Design the cross plate at the front of a 120 kg tow robot's welded frame; 150 are needed a year. Heights are from the floor and widths from the centre plane. It joins two 10 mm side plates, inner faces at ±193 and tops at 300, which have notches 30.4 high and 8.2 deep at heights 200 and 265. A deck butts against its rear from 140 to 148. Another meets its front with two 30 × 8 mm tabs at ±110, height 165. It holds one end of a 12 mm pivot pin at height 124, with about 250 N upward. The beam on that pin rocks below the plate; from 55 mm outward its top rises to 120. Two slings hook in near the top, up to 600 N each, and a camera bracket takes two M4 screws at ±22, height 276.

The plate has to locate itself for welding, hold a pivot and clear a moving beam. I laser cut it from 8 mm S235, which suits the notches and welds to the rest of the frame.

Two 30 mm tabs a side fill the side plates' notches, and two slots of 30.4 × 8.4 mm take the front deck's tabs with 0.2 mm of play all round. The lower edge comes down to 108 only round the pivot, which leaves 10 mm of steel under the 12 mm hole. From 48 mm outward it steps up to 124, so the beam passes with about 4 mm to spare. The pivot hole is reamed after welding, in line with the pin's other support, because weld shrinkage would put them out of line.

The sling holes are 20 mm, at ±110 and height 278. The hook bends the 12 mm of steel above each one across the hole's 20 mm. Taken as a simple beam, it carries 600 × 20/4 = 3000 N mm on 8 × 12²/6 = 192 mm³, about 16 MPa, where S235 yields at 235.

CAD program (FreeCAD, mm):

```python
"""Bulkhead. x runs left from the centre plane and y up from the floor."""

import FreeCAD as App
import Part
from FreeCAD import Vector

SLOT_HIGH = 161
SIDE_T = 10
CROSS_T = 8
TAB_PLAY = 0.2
SIDE_X = 193
FRAME_TOP = 300
FRAME_HALF = SIDE_X + SIDE_T
BULKHEAD_TABS = (200, 265)
NOSE_TABS = (-110, 110)
TAB_L = 30
RIB_Z = 108
BULKHEAD_RELIEF = (48, 124)  # its lower edge rises to this height beside the pivot, over the rocking beam
SLING_AT, SLING_HOLE = (110, 278), 20  # the front slings hook into the bulkhead
CASTER_H = 100
BEAM_T = 12
BLOCK_H = 24
ROCK_Z = CASTER_H + BEAM_T + BLOCK_H / 2
ROCK_PIN = (12, 18, 90.5, 10, 1.25)
BRACKET_SCREW_X = 22
FRONT_BRACKET_Z = 276
SIDES = (1, -1)


def both(points):
    """The points and their mirror images across the centre plane."""
    return [(side * x, y) for side in SIDES for x, y in points]


def block(x, y, length, width):
    """A block as thick as the plate, centred on x, y."""
    return Part.makeBox(length, width, CROSS_T, Vector(x - length / 2, y - width / 2, 0))


def holes(points, d):
    """Cylinders that cut round holes through the plate."""
    return [Part.makeCylinder(d / 2, CROSS_T, Vector(x, y, 0)) for x, y in points]


half = [(BULKHEAD_RELIEF[0] - 8, RIB_Z), BULKHEAD_RELIEF, (SIDE_X, BULKHEAD_RELIEF[1]), (SIDE_X, FRAME_TOP)]
outline = half + [(-x, y) for x, y in half[::-1]]
wire = Part.makePolygon([Vector(x, y, 0) for x, y in outline + outline[:1]])
plate = Part.Face(wire).extrude(Vector(0, 0, CROSS_T))
plate = plate.fuse([block(0, z, 2 * FRAME_HALF, TAB_L) for z in BULKHEAD_TABS]).removeSplitter()

cuts = [block(x, SLOT_HIGH + CROSS_T / 2, TAB_L + 2 * TAB_PLAY, CROSS_T + 2 * TAB_PLAY) for x in NOSE_TABS]
cuts += holes([(0, ROCK_Z)], ROCK_PIN[0])
cuts += holes(both([SLING_AT]), SLING_HOLE)
cuts += holes(both([(BRACKET_SCREW_X, FRONT_BRACKET_Z)]), 4)

result = plate.cut(cuts)
Part.show(result)
```
